- Plugs onto an Uno R3 controller and gives pupils a place for every wire. 5,000 a year, one per car.
- Datum: the controller's corner by its power jack, x away from the USB end, in millimetres.
- Controller sockets, 2.54 pitch, by centre: (36.83, 2.54) 8 ways, of which the 6 farthest from the USB end are used; (57.15, 2.54) 6; (54.61, 50.8) 8; (30.23, 50.8) 10, again the 8 farthest.
- Stacked, the board's underside is 11.0 above the controller. The power jack is also 11.0 high and ends at x = 11.
- Controller holes to keep in line: (66.04, 35.56), (66.04, 7.62).
- Each of 14 digital and 6 analogue pins needs a supply and a ground pin beside it, for single jumper plugs 2.4 wide.
- Also wanted: a radio socket, a two-way screw terminal and a reset button.
- A 2 A step-down converter on the board feeds servo, display and the motor driver's logic, 0.9 A at most. The cells' 6 V comes in at the supply pin of D0, and 5 V goes out at those of D1 to D3. The other supply pins carry the controller's own 5 V; the three supplies stay apart.
- Pupils push plugs in from above.

The jack is as tall as the gap under the board, so the outline starts at x = 14 and leaves jack and USB socket open. From there it follows the controller to x = 68.8. It runs 3.3 mm past the edge at y = 0, which makes room for another row of pins.

It is 1.6 mm FR4, etched and drilled, stiff enough for plugs pushed in from above.

Stacking headers fall exactly on the controller's four socket rows. Four blocks of 4 x 3 pins, 12 mm apart, carry the digital side, and one block of 6 x 3 the analogue side. In each column signal, supply and ground stand together, so a sensor's three leads go in side by side. D0 is the exception: its supply pin carries the cells' 6 V, too much for a 5 V sensor.

Header pins get 1 mm holes, the reset button 1.1 mm and the screw terminal 1.3 mm. Two 3.2 mm holes line up with the controller's own. Further headers fill much of the space that remains; the 5 V converter for servo, display and the motor driver's logic is still to be placed, and without it all three lack their supply. Surface-mount parts, which need no holes, have room between x = 24 and 61, y = 4.5 and 12.5. The tracks must keep the three supplies apart.

The part in build123d (millimetres):

```python
"""Shield board."""

from math import radians, tan
from build123d import *

PITCH = 2.54
BOARD_T = 1.6
UNO_HOLES = [(15.24, 50.8), (66.04, 35.56), (66.04, 7.62)]  # Arduino Uno R3
UNO_ROWS = {"power": (36.83, 2.54, 8), "analogue": (57.15, 2.54, 6), "low": (54.61, 50.8, 8), "high": (30.23, 50.8, 10)}  # centre, pins
SHIELD_OUTLINE = [(14, -3.3), (66, -3.3), (66, 2.5), (68.8, 5.1), (68.8, 38.1), (66, 40.6), (66, 53.3), (14, 53.3)]
TERMINAL_PITCH = 5


def grid(columns, rows=1, pitch=PITCH):
    """Pin places about the centre, row by row from the top left."""
    return [((i - (columns - 1) / 2) * pitch, ((rows - 1) / 2 - j) * pitch) for j in range(rows) for i in range(columns)]


def corners(wide, long, y=0):
    return [(sx * wide / 2, y + sy * long / 2) for sy in (-1, 1) for sx in (-1, 1)]


LEADS = {
    "Header 4x3": (grid(4, 3), 1), "Header 6x3": (grid(6, 3), 1), "Header 6": (grid(6), 1), "Header 4": (grid(4), 1),
    "Stacking header 6": (grid(6), 1), "Stacking header 8": (grid(8), 1), "Angled header": (grid(4), 1),
    "Box header 14": (grid(7, 2), 1), "Box header 6": (grid(3, 2), 1), "Radio socket": (grid(6), 1), "Power jumper": (grid(2), 1),
    "Terminal 2": (grid(2, 1, TERMINAL_PITCH), 1.3), "Terminal 3": (grid(3, 1, TERMINAL_PITCH), 1.3),
    "Reset button": (corners(6.5, 4.5), 1.1), "Reflex sensor": (corners(5.5, PITCH), 1),
}
SHIELD_PARTS = {
    "J1": ("Stacking header 6", UNO_ROWS["power"][0] + PITCH, UNO_ROWS["power"][1], 0),
    "J2": ("Stacking header 6", *UNO_ROWS["analogue"][:2], 0),
    "J3": ("Stacking header 8", *UNO_ROWS["low"][:2], 0),
    "J4": ("Stacking header 8", UNO_ROWS["high"][0] + PITCH, UNO_ROWS["high"][1], 0),
    **{f"J{5 + k}": ("Header 4x3", 21.9 + 12 * k, 33.5, 0) for k in range(4)},
    "J9": ("Header 6x3", 35.3, 19.1, 0),
    "J10": ("Header 4", 52.6, 20, 0), "J11": ("Header 4", 52.6, 14.4, 0), "J12": ("Header 4", 59.6, -1, 0),
    "J13": ("Header 6", 36.2, -1, 0), "J14": ("Header 6", 66.6, 20, 90), "J15": ("Radio socket", 63, 20, 90),
    "J16": ("Box header 14", 35.6, 43.9, 0), "J17": ("Box header 6", 56.8, 43.9, 0),
    "J18": ("Terminal 2", 19, 2.3, -90), "J19": ("Power jumper", 21, 9.8, 0), "SW1": ("Reset button", 19.6, 17, 90),
}


def pads(part):
    name, x, y, turn = part
    return [tuple((Pos(x, y) * Rot(0, 0, turn) * Pos(*pin)).position)[:2] for pin in LEADS[name][0]]


LOW = (Align.CENTER, Align.CENTER, Align.MIN)
CUT = Mode.SUBTRACT


def rounds(d, z0, z1, at=((0, 0),), mode=Mode.ADD, draft=0, plane=Plane.XY):
    """Bosses or holes of diameter d at z0, which narrow toward z1 by the draft."""
    end = d - 2 * abs(z1 - z0) * tan(radians(draft))
    low, high = (d, end) if z1 > z0 else (end, d)
    with Locations(*[plane.location * Pos(x, y, min(z0, z1)) for x, y in at]):
        if draft:
            Cone(low / 2, high / 2, abs(z1 - z0), align=LOW, mode=mode)
        else:
            Cylinder(d / 2, abs(z1 - z0), align=LOW, mode=mode)


def board(outline, holes, parts):
    with BuildPart() as pcb:
        with BuildSketch():
            Polygon(*outline, align=None)
        extrude(amount=BOARD_T)
        rounds(3.2, 0, BOARD_T, holes, CUT)
        for part in parts.values():
            rounds(LEADS[part[0]][1], 0, BOARD_T, pads(part), CUT)
    return pcb.part


SHIELD_BOARD = (SHIELD_OUTLINE, UNO_HOLES[1:], SHIELD_PARTS)

result = board(*SHIELD_BOARD)
```
